- Last wheel of a clockwork toy. It throws a loose pallet to and fro, and the pallet's inertia holds the speed down.
- Datum: its own axis, with the pallet's pivot 7.3 mm straight above.
- Pallet: 1 mm steel anchor with two claws. Their rounded ends (0.4 mm radius) are centred 4.0 mm to each side and 2.8 mm above the datum. It swings 4 to 10° each way.
- Seat: a 1.8 mm knurl on a brass shaft, staked over after fitting.
- Another shaft, 1.7 mm thick, passes 6.0 mm from the axis.
- Up to 900 rpm, 0.47 N mm. It should also turn backward without jamming.
- 100,000 are needed each year.

The claws lie 55° to each side of the upright, so 111° apart. With eight points at 45° that is about two and a half pitches: when a point pushes one claw out, the other swings into a gap. Eight points therefore keep the pallet rocking without a dead spot.

The points, rounded to 0.35 mm, end at a radius of 4.8 mm. The claws' nearest edge is at 4.5 mm, so a point catches by about 0.4 mm in mid swing. Larger points would soon meet the neighbouring shaft, whose surface is 5.15 mm away. The valleys go down to 2.9 mm and give the claws room to swing in.

Both flanks of a point are straight and alike, so it works in either direction. I stamp it from 0.5 mm DC01 with outline and bore in one stroke. The 1 mm pallet overlaps it on both sides, so end play does no harm. The 1.75 mm bore bites on the knurl.

The model, in build123d:

```python
"""Star wheel."""

from build123d import *

STAR_T = 0.5
KNURL_D = 1.8
KNURL_GRIP = 0.05
STAR_POINTS, STAR_TIP_R, STAR_ROOT_R, STAR_ROUND = 8, 5.6, 2.7, 0.35


def polar(r, angle):
    return Vector(r, 0).rotate(Axis.Z, angle)


def rounded(corners):
    """A face inside corners (u, v, radius)."""
    with BuildSketch(mode=Mode.PRIVATE) as sketch:
        with BuildLine():
            FilletPolyline(*[c[:2] for c in corners], radius=[c[2] for c in corners], close=True)
        make_face()
    return sketch.face()


WHEEL_BORE = KNURL_D - KNURL_GRIP
STAR_OUTLINE = [(*tuple(polar(STAR_ROOT_R if k % 2 else STAR_TIP_R, 180 * k / STAR_POINTS))[:2], STAR_ROUND) for k in range(2 * STAR_POINTS)]
face = rounded(STAR_OUTLINE)
t = STAR_T
bore = WHEEL_BORE
windows = ()

with BuildPart() as part:
    with BuildSketch():
        add(face)
        Circle(bore / 2, mode=Mode.SUBTRACT)
        for window in windows:
            add(window, mode=Mode.SUBTRACT)
    extrude(amount=t)

result = part.part
```
